Two of these arms carry the rear step of a ride-on welding vehicle, one 165 mm each side of its centre line. Each starts at the flat rear face of a steel cross beam, 100 mm high, and the step's 4 mm tread plate lies on top, its underside 49 mm above the beam's lower edge. The tread runs from 2 to 454 mm behind the beam and has holes for M5 screws at 120, 250 and 380 mm, on each arm's centre line. Its folded rim hangs 51 mm below that underside and should hide the arm. A person of 1,000 N may stand on the rear edge, right over one arm. The vehicle works indoors among grinding dust, and 120 arms are needed a year.

The arm is a cantilever that must stay inside the tread's rim. A 40 × 40 × 5 mm hollow section in S355 does it, sawn square, bevelled across the top at one end and welded to the beam.

- **Strength:** the worst moment is 1,000 N × 454 mm = 454 N m. The section modulus is about 6,100 mm³, so the stress at the weld is some 74 N/mm², far below the steel's 355.
- **Stiffness:** the same load at the arm's end bends it by about 1 mm, so the step feels firm.
- **Length:** 430 mm carries the last screw with 50 mm to spare and stops 24 mm short of the tread's rear edge.
- **Wall:** 5 mm gives the M5 screws a full diameter of thread. They are tapped straight into the top wall in a jig, because nobody could hold a nut inside the tube.
- **Weld:** the tread starts only 2 mm behind the beam, so a 5 mm fillet across the arm's top would hold it up by 3 mm. The top wall therefore has a 45° bevel at the beam end, 4 mm deep; the last 1 mm stays square, because a sharp edge would burn away. That weld is ground flush; the sides and the bottom take plain fillets. The bevel runs out in the round corners, at a height where a 5 mm fillet stays 1 mm below the tread.
- **Order:** the top is welded and ground before the cabinet's support plate goes onto the beam, as that plate stands only 7 mm above the arm.

It is painted after welding.

The part in build123d (millimetres):

```python
"""Step arm."""

import math
from functools import cache
from build123d import *

STEP_ARM = (40, 40, 5)
STEP_THICK = 4
STEP_BEVEL = 4  # the rest of the top wall stays square, at the weld's root
ADD = Mode.ADD
CUT = Mode.SUBTRACT
RIGHT = (0, 1, 0)
UP = (0, 0, 1)
AFT = (1, 0, 0)


def facing(at, way, x=None):
    """The plane through a point that looks along way."""
    return Plane(at, x_dir=x or (RIGHT if abs(Vector(way).normalized().X) > 0.9 else tuple(Vector(AFT) - Vector(way).normalized() * Vector(way).normalized().X)), z_dir=way)


def shape(points):
    """A sketch from its corners (u, v) or (u, v, radius)."""
    edges, ends = [], []
    for before, here, after in zip([points[-1], *points], points, [*points[1:], points[0]]):
        p = Vector(*here[:2])
        if len(here) > 2 and here[2]:
            a, b = (Vector(*before[:2]) - p).normalized(), (Vector(*after[:2]) - p).normalized()
            half = math.radians(a.get_angle(b)) / 2
            ends.append((p + a * (here[2] / math.tan(half)), p + (a + b).normalized() * (here[2] / math.sin(half) - here[2]), p + b * (here[2] / math.tan(half))))
        else:
            ends.append((p,))
    for here, after in zip(ends, [*ends[1:], ends[0]]):
        if len(here) == 3:
            edges.append(Edge.make_three_point_arc(*here))
        if (after[0] - here[-1]).length > 1e-6:
            edges.append(Edge.make_line(here[-1], after[0]))
    return Face(Wire(edges))


def rect(u0, u1, v0, v1, r=0):
    return shape([(u0, v0, r), (u1, v0, r), (u1, v1, r), (u0, v1, r)])


def raise_on(plane, sketches, a, b, mode=ADD):
    """Extrudes sketches between two heights over a plane."""
    sketches = sketches if isinstance(sketches, list) else [sketches]
    add([Solid.extrude(plane.offset(a) * s, plane.z_dir * (b - a)) for s in sketches], mode=mode, clean=mode == ADD)


def front(sketches, x0, x1, mode=ADD):
    """Extrudes sketches in (y, z) from x0 to x1."""
    raise_on(Plane.YZ, sketches, x0, x1, mode)


def box_tube(w, h, wall, length):
    """Hollow section along x from 0, w wide and h high about its middle."""
    front(rect(-w / 2, w / 2, -h / 2, h / 2, 2 * wall), 0, length)
    front(rect(wall - w / 2, w / 2 - wall, wall - h / 2, h / 2 - wall, wall), 0, length, CUT)


def at_z(z, points):
    return [(*p[:2], z, *p[2:]) for p in points]


PITCH = {2.5: 0.45, 3: 0.5, 4: 0.7, 5: 0.8, 6: 1, 8: 1.25, 10: 1.5, 12: 1.75, 16: 2}
TAP_DRILL = {2.5: 2.05, 3: 2.5, 4: 3.3, 5: 4.2, 6: 5, 8: 6.8, 10: 8.5, 12: 10.2, 16: 14}
BUTTON = "ISO7380"


class Screws:
    """A pattern of like screws. Their heads bear at the points and face along way; grip is what they clamp."""

    def __init__(self, kind, d, length, grip, way, points):
        self.kind, self.d, self.length, self.grip = kind, d, length, grip
        self.seats = [facing(p, way) for p in points]

    def moved(self, *frames):
        other = Screws(self.kind, self.d, self.length, self.grip, UP, [])
        other.seats = [Plane(frame * seat.location) for frame in frames for seat in self.seats]
        return other

    def seen_from(self, frame):
        return self.moved(frame.inverse())

    def thread_depth(self):
        return math.ceil(self.length - self.grip + 1.25 * PITCH[self.d])

    def threads(self):
        return [{"male": False, "d": self.d, "pitch": PITCH[self.d], "from": tuple(s.offset(-self.grip).origin), "to": tuple(s.offset(-self.grip - self.thread_depth()).origin)} for s in self.seats]


def holes(seats, *steps):
    """Drills each seat; a step is (diameter, from, to), measured down from the seat."""
    for d, a, b in steps:
        add([Solid.make_cylinder(d / 2, b - a, s.offset(-b)) for s in seats], mode=CUT, clean=False)


def tap(*patterns, through=0):
    """Tapped holes: blind with the tap drill's run-out, or through a wall of that thickness."""
    for p in patterns:
        end = p.grip + (through + 0.5 if through else p.thread_depth())
        holes(p.seats, (p.d, p.grip - 0.5, end), *[(TAP_DRILL[p.d], end - 1, end + math.ceil(2 * PITCH[p.d]))] * (not through))


@cache
def make_section(section, length, screws=None):
    with BuildPart() as part:
        box_tube(*section, length)
        if screws:
            tap(screws, through=section[2])
    return part.part


STEP_SCREWS = Screws(BUTTON, 5, 10, STEP_THICK, UP, at_z(STEP_ARM[1] / 2 + STEP_THICK, [(x, 0) for x in (120, 250, 380)]))


@cache
def make_step_arm():
    """Its top wall is bevelled at the beam end, so that the weld there can be ground flush under the tread."""
    top = STEP_ARM[1] / 2
    with BuildPart() as part:
        add(make_section(STEP_ARM, 430, STEP_SCREWS))
        raise_on(Plane.XZ, shape([(-1, top - STEP_BEVEL - 1), (STEP_BEVEL + 1, top + 1), (-1, top + 1)]), -STEP_ARM[0] / 2 - 1, STEP_ARM[0] / 2 + 1, CUT)
    return part.part


result = make_step_arm()
```
